We need the lower hot plate of a hinged grill for two 95 mm patties, side by side. Datum: rim plane z=0, plate's middle, front −y, mm.
- Upper plate: flat rim 258×141 with round ends; cavities at x ±58.5, 7 deep, floors falling 2° to the front; screw heads reach z −0.9 at (±31, ±54).
- Hinges: x ±52, axis y 82, z 0. Each has two upper lugs, 7.5 wide, 14.3 apart, on a 4 mm pin. At 100° open, lug tails press up at z −5, up to 8.5 in front of the axis.
- Housing: seats (±31, ±54) at z −24.3, with a 0.3 steel heat shield on them, ST3.5 screws from below; rim 251×134 outside, top z −6, to be lapped.
- Drain: O-ring 13×2.5 at (0, −49), z −25 to −28.
- Carries a 6.6 mm tubular heater, a 5×22 thermal fuse at (0, 6) and an M4 earth screw.

Front posts take 42 N each. Yearly: 100,000.

One piece has to spread heat, drain fat and carry the hinge, so I die-cast it in aluminium A380, with walls near 2 mm, and coat the cooking side with PTFE.

The cavities are 105 mm across and 8 mm deep, with floors that fall 2° forward, parallel to the upper ones. A 15 mm gutter joins them at the drain. The bore widens from 9 to 10.5 mm downward.

The heater lies in a channel that loops under both cavities at 30 mm radius; its lips are swaged over the tube. The fuse's pad touches the backs of both cavities, so it feels either one.

Each hinge is a fork of three cheeks with 0.4 mm beside each lug, and its bridge stops the tails. The die parts through the hinge axis, and the 4.1 mm pin holes are drilled. A 2 mm moat inside the rim clears the upper screw heads. The skirt laps the housing's rim by 3 mm.

The part in FreeCAD (millimetres):

```python
"""Lower plate."""

import FreeCAD as App
import Part
from FreeCAD import Vector
from math import atan2, cos, degrees, radians, sin, sqrt, tan

PITCH = 117  # between the cavities, and between the round ends of every oval
PLAY = 0.3
SIDES = (-1, 1)
CAVITIES = [(s * PITCH / 2, 0) for s in SIDES]
POSTS = [(s * 31, t * 54) for s in SIDES for t in SIDES]
PILOT_35 = 3.2
BOSS_D = 7
PLATE_R, PLATE_T, PLATE_EDGE, MOAT, SKIRT = 70.5, 2, 5, 2, 9
DECK = MOAT + PLATE_T
CAVITY_D, CAVITY_DRAFT, LOWER_DEPTH, FALL = 105, 8, 8, 2
RIB_PITCH, RIB_COUNT, RIB_FIELD = 11, 8, 42
DRAIN_Y, GUTTER_R, GUTTER_W = -49, 30, 15
DRAIN, DRAIN_D, SPOUT_D, SPOUT_END = (0, DRAIN_Y), 10.5, 13.5, 30  # bore and outside at the spout's tip
POST_END = 24
HEATER_D = 6.6
HEATER_R = 30
HEATER_END = 20
HEATER_Z = -(PLATE_T + 0.4 + HEATER_D / 2)  # from the cavity floor
CHANNEL_HALF, CHANNEL_FLARE = 5.5, 5
SWAGE_T, SWAGE_GAP = 1.3, 4.6  # the lips as closed over the tube
PAD_END, CONTROL_SEAT = 12.4, 17  # the fuse bends its clip by 0.4
FUSE_Y = 6  # between the cavities, so that one patty may go into either
FUSE_D, FUSE_L, CLIP_ARM = 5, 32, 14
FUSE_SCREW = (0, FUSE_Y + CLIP_ARM)
CLIP_W = 10
EARTH_AT = (14, 52)
EARTH_END = 15
EARTH_HOLE, CONTROL_HOLE, POST_HOLE = (3.3, 9.5, 4, 8), (2.5, 6.2, 3, 5.4), (PILOT_35, 11, 0, 0)  # drill, depth, tap, depth
HINGE_X, HINGE_Y = 52, 82
LUG_W, CHEEK_W, MIDDLE_W, LUG_PLAY = 7.5, 4, 6, 0.4  # two lugs between three cheeks
LUG_PITCH = LUG_W + MIDDLE_W + 2 * LUG_PLAY
FORK_W = LUG_PITCH + LUG_W + 2 * (LUG_PLAY + CHEEK_W)
ARM_L = HINGE_Y - CAVITY_D / 2 + 4
FORK_HOLE = 4.1


def rounded(centres, r, z):
    """The wire round equal circles, whose centres go anticlockwise."""
    edges = []
    for (x, y), (u, v) in zip(centres, centres[1:] + centres[:1]):
        end = degrees(atan2(v - y, u - x)) - 90
        side = Vector(v - y, x - u, 0).normalize() * r
        edges.append(Part.makeCircle(r, Vector(x, y, z), Vector(0, 0, 1), end - 360 / len(centres), end))
        edges.append(Part.makeLine(Vector(x, y, z) + side, Vector(u, v, z) + side))
    return Part.Wire(edges)


def prism(outline, z0, z1, draft):
    """The outline at z0, narrowing toward z1."""
    centres, r = outline
    inset = abs(z1 - z0) * tan(radians(draft))
    return Part.makeLoft([rounded(centres, r, z0), rounded(centres, r - inset, z1)], True, True)


def slot(length, width, x=0, y=0, angle=0):
    half = (length - width) / 2
    dx, dy = half * cos(radians(angle)), half * sin(radians(angle))
    return [(x + dx, y + dy), (x - dx, y - dy)], width / 2


def oblong(width, y0, y1, r):
    x = width / 2 - r
    return [(x, y1 - r), (-x, y1 - r), (-x, y0 + r), (x, y0 + r)], r


def oval(r):
    return slot(PITCH + 2 * r, 2 * r)


def copies(body, places):
    return [body.translated(Vector(x, y, 0)) for x, y in places]


def on_floor(bodies):
    """From the cavity floor's frame to the plate's; the floor falls toward the drain."""
    return [
        body.rotated(Vector(0, 0, 0), Vector(1, 0, 0), FALL).translated(Vector(0, 0, -LOWER_DEPTH))
        for body in bodies
    ]


def cones(places, d, z0, z1, draft):
    """Bosses or cored holes: d across at z0, widening toward z1."""
    wide = d / 2 + abs(z1 - z0) * tan(radians(draft))
    (low, r_low), (high, r_high) = sorted([(z0, d / 2), (z1, wide)])
    return [Part.makeCone(r_low, r_high, high - low, Vector(x, y, low)) for x, y in places]


def edges_at(body, z):
    """The edges of the level faces at z."""
    return [
        edge
        for face in body.Faces
        if isinstance(face.Surface, Part.Plane)
        and abs(face.Surface.Axis.z) > 0.99999
        and abs(face.CenterOfMass.z - z) < 0.01
        for edge in face.Edges
    ]


def gutter_outline(half, z):
    up = Vector(0, 0, 1)
    middle = Vector(0, DRAIN_Y + GUTTER_R, z)
    start, end = [middle + Vector(GUTTER_R * cos(radians(a)), GUTTER_R * sin(radians(a)), 0) for a in (190, 350)]
    return Part.Wire([
        Part.makeCircle(GUTTER_R + half, middle, up, 190, 350),
        Part.makeCircle(half, end, up, 350, 530),
        Part.makeCircle(GUTTER_R - half, middle, up, 190, 350),
        Part.makeCircle(half, start, up, 10, 190),
    ])


def hollows(wall):
    """The cavities grown by wall, from their floor to 2 mm above the plate's face; an open gutter joins them."""
    top = LOWER_DEPTH + 2
    inset = (top + wall) * tan(radians(CAVITY_DRAFT))
    mouth = CAVITY_D / 2 + wall + 2 * tan(radians(CAVITY_DRAFT))
    half = GUTTER_W / 2 + wall
    cup = Part.makeCone(mouth - inset, mouth, top + wall, Vector(0, 0, -wall))
    cup = cup.makeFillet(3 + wall, edges_at(cup, -wall))
    gutter = Part.makeLoft([gutter_outline(half - inset, -wall), gutter_outline(half, top)], True, True)
    gutter = gutter.makeFillet(1.5 + wall, edges_at(gutter, -wall))
    return copies(cup, CAVITIES) + [gutter]


def drain_bore():
    """It widens downward, so that nothing wedges in it."""
    return cones([DRAIN], DRAIN_D, -SPOUT_END, -LOWER_DEPTH - 1, -2)


def control_seats():
    """Pad and fence for the fuse; they stand on the backs of both cavities."""
    pad = prism(oblong(FUSE_L - 10, FUSE_Y - 2, FUSE_Y + 6, 2), -DECK, -PAD_END, 3)
    fence = prism(slot(CLIP_W, 2, 0, FUSE_Y + FUSE_D / 2 + 1 + PLAY), -PAD_END, -PAD_END - FUSE_D / 2, 5)
    return pad.fuse(fence).cut(on_floor(hollows(PLATE_T / 2)))


def heater_channel():
    """The grooved rib on a plate's back, from the cavity floor; it is open between the heater's ends.
    Its lips are swaged onto the tube along their whole length."""
    r, lip, gap = HEATER_D / 2, HEATER_D / 2 + SWAGE_T, SWAGE_GAP / 2
    root, tip = LOWER_DEPTH - HEATER_Z, -1
    root_x, tip_x = [CHANNEL_HALF + z * tan(radians(CHANNEL_FLARE)) for z in (root, tip)]
    lip_x, lip_end, groove_end = sqrt(lip**2 - tip**2), -sqrt(lip**2 - gap**2), -sqrt(r**2 - gap**2)

    def at(x, z):
        return Vector(HEATER_END, HEATER_R + x, HEATER_Z + z)

    back = Part.makePolygon([
        at(-lip_x, tip),
        at(-tip_x, tip),
        at(-root_x, root),
        at(root_x, root),
        at(tip_x, tip),
        at(lip_x, tip),
    ])
    profile = Part.Wire(back.Edges + [
        Part.Arc(at(lip_x, tip), at(lip / sqrt(2), -lip / sqrt(2)), at(gap, lip_end)).toShape(),
        Part.makeLine(at(gap, lip_end), at(gap, groove_end)),
        Part.Arc(at(gap, groove_end), at(0, r), at(-gap, groove_end)).toShape(),
        Part.makeLine(at(-gap, groove_end), at(-gap, lip_end)),
        Part.Arc(at(-gap, lip_end), at(-lip / sqrt(2), -lip / sqrt(2)), at(-lip_x, tip)).toShape(),
    ])
    channel = heater_path().makePipeShell([profile], True, False)
    opening = oblong(2 * HEATER_END + 13, HEATER_R - 12, HEATER_R + 12, 2)
    return channel.cut(prism(opening, HEATER_Z - HEATER_D, LOWER_DEPTH + 1, CHANNEL_FLARE))


def heater_path():
    x, y, z = PITCH / 2, HEATER_R, HEATER_Z
    return Part.Wire([
        Part.makeLine(Vector(HEATER_END, y, z), Vector(x, y, z)),
        Part.Arc(Vector(x, y, z), Vector(x + y, 0, z), Vector(x, -y, z)).toShape(),
        Part.makeLine(Vector(x, -y, z), Vector(-x, -y, z)),
        Part.Arc(Vector(-x, -y, z), Vector(-x - y, 0, z), Vector(-x, y, z)).toShape(),
        Part.makeLine(Vector(-x, y, z), Vector(-HEATER_END, y, z)),
    ])


def knuckle(width):
    """A hinge arm about the pin's axis."""
    r = PLATE_EDGE
    arm = Part.makePolygon([
        Vector(-width, -r, 0),
        Vector(-width, -ARM_L, 0),
        Vector(-width, -ARM_L, -r),
        Vector(-width, 0, -r),
    ])
    eye = Part.Arc(Vector(-width, 0, -r), Vector(-width, r / sqrt(2), r / sqrt(2)), Vector(-width, -r, 0))
    body = Part.Face(Part.Wire(arm.Edges + [eye.toShape()])).extrude(Vector(2 * width, 0, 0))
    plan = oblong(width, -ARM_L - 2, 3 * r, 1)
    return body.common(prism(plan, 0, 2 * r, 2).fuse(prism(plan, 0, -2 * r, 2)))


def plate_casting():
    """The face is at z = 0, which is also the die's parting; the back points down."""
    # The skirt laps over the base's rim
    deck = prism(oval(PLATE_R), 0, -SKIRT, 2).cut(prism(oval(PLATE_R - PLATE_T), -SKIRT, -DECK, 5))
    above = Part.makeBox(3 * PITCH, 2 * PITCH, 30, Vector(-1.5 * PITCH, -PITCH, -MOAT - 1))
    core = prism(slot(26, 4, 0, -HEATER_R), HEATER_Z - LOWER_DEPTH, -DECK, 3)  # cores the channel out
    channel, *cups = on_floor([heater_channel()] + hollows(PLATE_T))
    plate = channel.fuse(cups).cut(above).cut(core).fuse(deck).removeSplitter()

    hinges = [(s * HINGE_X, HINGE_Y) for s in SIDES]
    cheeks = [(x + s * (FORK_W - CHEEK_W) / 2, y) for x, y in hinges for s in SIDES]
    bridge = prism(oblong(FORK_W - CHEEK_W, -ARM_L, -PLATE_EDGE - 0.5, 1), 0, -PLATE_EDGE, 3)
    plate = (
        plate.fuse(copies(bridge, hinges))
        .fuse(copies(knuckle(CHEEK_W), cheeks))
        .fuse(copies(knuckle(MIDDLE_W), hinges))
        .removeSplitter()
    )

    # Cooking side: a moat inside the rim, a lip round each cavity, grill ribs
    plate = plate.cut(prism(oval(PLATE_R - 2.5), 0, -MOAT, 20)).fuse(cones(CAVITIES, CAVITY_D + 5, 0, -MOAT, 20))
    plate = plate.removeSplitter()
    plate = plate.makeFillet(1.5, edges_at(plate, -MOAT))
    spout = cones([DRAIN], SPOUT_D, -SPOUT_END, -LOWER_DEPTH - 2, 1.5)[0]
    spout = spout.makeChamfer(0.5, edges_at(spout, -SPOUT_END))  # leads into the seal
    plate = plate.fuse(spout).cut(on_floor(hollows(0))).removeSplitter()
    across = [(i - (RIB_COUNT - 1) / 2) * RIB_PITCH for i in range(RIB_COUNT)]
    ribs = []
    for x in across:
        rib = prism(slot(2 * sqrt(RIB_FIELD**2 - x**2), 4.4, x, 0, 90), -0.2, 1.2, 45)
        ribs += copies(rib, CAVITIES)
    plate = plate.fuse(on_floor(ribs))

    plate = (
        plate.fuse(cones([EARTH_AT], 8.5, -EARTH_END, -DECK, 1.5))
        .cut(cones([EARTH_AT], 3, -EARTH_END, 8 - EARTH_END, -2))
        .fuse(cones([FUSE_SCREW], 6, -CONTROL_SEAT, -DECK, 2))
        .fuse(cones(POSTS, BOSS_D, -POST_END, -DECK, 1.2))
        .cut(cones(POSTS, 2.6, -POST_END, 7 - POST_END, -2))
        .cut(drain_bore())
        .removeSplitter()
    )
    plate = plate.makeFillet(0.8, edges_at(plate, -DECK))
    return plate.fuse(control_seats()).removeSplitter()


def plate_holes():
    """Drilled holes in a plate's back: mouth, drill, depth, tap, depth."""
    holes = [((*EARTH_AT, -EARTH_END), *EARTH_HOLE), ((*FUSE_SCREW, -CONTROL_SEAT), *CONTROL_HOLE)]
    return holes + [((x, y, -POST_END), *POST_HOLE) for x, y in POSTS]


plate = plate_casting()
for at, d, depth, tap, tap_depth in plate_holes():
    mouth = Vector(*at)
    drill = Part.makeCylinder(d / 2, depth, mouth)
    point = Part.makeCone(d / 2, 0, 0.3 * d, mouth + Vector(0, 0, depth))
    plate = plate.cut(drill.fuse(point))
    if tap:
        plate = plate.cut(Part.makeCylinder(tap / 2, tap_depth, mouth))
pin = Part.makeCylinder(FORK_HOLE / 2, 2 * PITCH, Vector(-PITCH, HINGE_Y, 0), Vector(1, 0, 0))

result = plate.cut(pin).removeSplitter()
Part.show(result)
```
